- Small platform on top of a robot's mast, carrying the infrared receiver.
- Measured from the shelf's centre, x forward, in mm.
- Below: two mast legs, each 10 along x, their outer sides at y = ±18.1. Each takes a 1.7 × 8 tapping screw at (0, ±16), with a 3.2 head and at least 4.5 of its length in the leg.
- Above: a receiver can, 14 × 14, glued down with its centre at (1.5, 0). A thin metal lip reaches back to x = −8 and must not overhang, or fingers will bend it.
- Load: the robot is sometimes lifted by this piece, 5.7 N in all.
- Indoor use, one needed.

A flat rectangle with two holes is enough, so it is laser-cut from 3 mm acrylic, which gives the glue a smooth, flat face.

The length of 18 mm along x covers the receiver with 1 mm behind its lip and 0.5 mm in front of the can. The width of 39 mm runs just past the legs and leaves 2.4 mm of acrylic outside each screw hole.

Lifted at its middle, the shelf is a beam 32 mm long between screws: 5.7 × 32 / 4 / 27 = 1.7 MPa, which acrylic carries easily. The 3 mm thickness leaves 5 mm of each screw in the mast.

The holes are 2.2 mm for the 1.7 mm screws. The thread then cuts only into the mast and doesn't wedge the acrylic, which would crack it.

CAD program (CadQuery, mm):

```python
"""Shelf."""

import cadquery as cq

PLATE_R = 0.5
DECK_T = 3
SHELF_L = 18
SHELF_W = 39
SHELF_SCREW_Y = 16
SHELF_HOLE = 2.2

result = (
    cq.Workplane("XY")
    .box(SHELF_L, SHELF_W, DECK_T, centered=(True, True, False))
    .edges("|Z")
    .fillet(PLATE_R)
    .faces(">Z")
    .workplane(origin=(0, 0, DECK_T))
    .pushPoints([(0, -SHELF_SCREW_Y), (0, SHELF_SCREW_Y)])
    .hole(SHELF_HOLE)
)
```
